A draw latch shuts the door of an outdoor box. This part fixes the latch to the box's side and gives its lever a pivot, its end stops and something to lock against.

Datum: on the wall, under the pivot; y toward the door, z outward.

- Wall holes for M4 at y 0 and −16.
- Pivot pin, 3 mm, across at y 0, z 7.2. Pull toward the door: 250 N.
- Lever cheeks 17 mm apart inside, narrowing to 16.6 at z 12.5. Behind y −21 the lever is 22 wide inside, with nothing but the lock's 12 mm barrel, cam and cam screw below z 14.4.
- Shut, the lever's rim, 26 wide, rests at z 1.5 from y −15 back. Raised 80 degrees, its beak lands at y 7.6, z 1.5.
- Lock cam: axis y −19, reach 8, 6 wide, z 3.8 to 5.3. Its screw's head, 5.7 mm across on the same axis, reaches down to z 1.75. Pointing away from the door, it must bar the lever against a 100 N tug at y −32.
- The door's keeper ends at y 9 and may sink 0.5 mm.
- Outdoors; 3,000 a year.

One strip of 1.5 mm S355, laser cut and folded, does all four jobs; it is zinc plated against rain.

Two ears, 16 mm over their outsides, stand between the lever's cheeks. Their 3.1 mm pivot holes are drilled after bending so that they line up. The sole is 1.5 mm thick, which is where the lever must stop: wings 25 mm wide catch its rim, and a narrow spine catches the beak. The spine ends at y 8.5, 0.5 mm short of the keeper. The two 4 mm holes take M4 clinch studs, pressed in flush from the lever's side: the cam screw's head lies partly over the rear one, only 0.25 mm above the sole, so a raised head there would keep the lever from shutting.

The rear tab has a window 12 mm wide, and the bridge above it starts at z 5.9. The cam turns in under it with 0.6 mm to spare. The tab is 14 mm high, which leaves 0.4 mm under the lever's fittings there.

The weak spot is the heel of the ears, where I estimate first yield near 300 N. Against 250 N that is a margin of only 1.2, so first pieces need a pull test.

The model, in build123d:

```python
"""Latch base."""

from build123d import *

DEPTH = 140
SHEET, THICK_SHEET, BEND_R, THICK_BEND_R = 1, 1.5, 1, 1.5
SKIRT, DOOR_GAP = 18, 1.5
LEDGE_Z = DEPTH - SKIRT - DOOR_GAP
STUD = 4
LATCH_Z = 112
PIN_HOLE = 3.1
PIVOT_AT = (0, 7.2)
LOCK_Y = -19
CAM_Z = 3.8
CAM_REACH = 8
CAM_PLAY = 0.6
BASE_W, BASE_EAR, BASE_TAB_W, BASE_WINDOW = 16, 10.5, 18, 12
BASE_TAB_H = 14  # a cam that is turned too soon lands on the tab well short of dead centre
BASE_STUDS = [(0, 0), (0, -16)]
BASE_TAB_Y, BASE_BRIDGE_Z, BASE_RELIEF = LOCK_Y - CAM_REACH + 0.2, CAM_Z + THICK_SHEET + CAM_PLAY, 3.5
WING_W, WING_Y, WING_L = 25, -18.5, 22
BASE_TOP = LEDGE_Z - LATCH_Z
UP = (Align.CENTER, Align.CENTER, Align.MIN)


def folded(points, thickness=SHEET, radius=BEND_R):
    """The section of a bent sheet, from the corners of its middle line."""
    with BuildSketch() as section:
        with BuildLine():
            FilletPolyline(*points, radius=radius + thickness / 2)
        trace(line_width=thickness)
    return section.sketch


def base_sole():
    """What lies on the wall: a spine, and wings that stop the lever."""
    with BuildSketch() as sole:
        with Locations((0, WING_Y)):
            RectangleRounded(WING_W, WING_L, 1)
            Rectangle(BASE_W - 2 * (THICK_BEND_R + THICK_SHEET), BASE_TOP - WING_Y, align=(Align.CENTER, Align.MIN))
        with Locations((0, BASE_TAB_Y)):
            Rectangle(BASE_TAB_W + 2 * THICK_SHEET, 2 * BASE_RELIEF, mode=Mode.SUBTRACT)
    return sole.sketch


mid, x = THICK_SHEET / 2, (BASE_W - THICK_SHEET) / 2
with BuildPart() as base:
    with BuildSketch(Plane.YZ):  # the tab under whose bridge the cam turns
        add(folded([(WING_Y, mid), (BASE_TAB_Y + mid, mid), (BASE_TAB_Y + mid, BASE_TAB_H)], THICK_SHEET, THICK_BEND_R))
    extrude(amount=BASE_TAB_W / 2, both=True)
    with Locations((0, BASE_TAB_Y)):
        Box(BASE_WINDOW, 2 * BASE_RELIEF, BASE_BRIDGE_Z, align=UP, mode=Mode.SUBTRACT)
    extrude(base_sole(), amount=THICK_SHEET)
    with BuildSketch(Plane.XZ):  # ears for the pivot
        add(folded([(-x, PIVOT_AT[1]), (-x, mid), (x, mid), (x, PIVOT_AT[1])], THICK_SHEET, THICK_BEND_R))
    extrude(amount=BASE_EAR / 2, both=True)
    with BuildSketch(Plane.YZ.offset(-x), Plane.YZ.offset(x)):
        with Locations(PIVOT_AT):
            Circle(BASE_EAR / 2)
            Rectangle(BASE_EAR, BASE_EAR, align=(Align.CENTER, Align.MAX), mode=Mode.SUBTRACT)
    extrude(amount=mid, both=True)
    with Locations((0, *PIVOT_AT)):
        Cylinder(PIN_HOLE / 2, BASE_W, rotation=(0, 90, 0), mode=Mode.SUBTRACT)
    with Locations(*BASE_STUDS):
        Hole(STUD / 2)

result = base.part
```
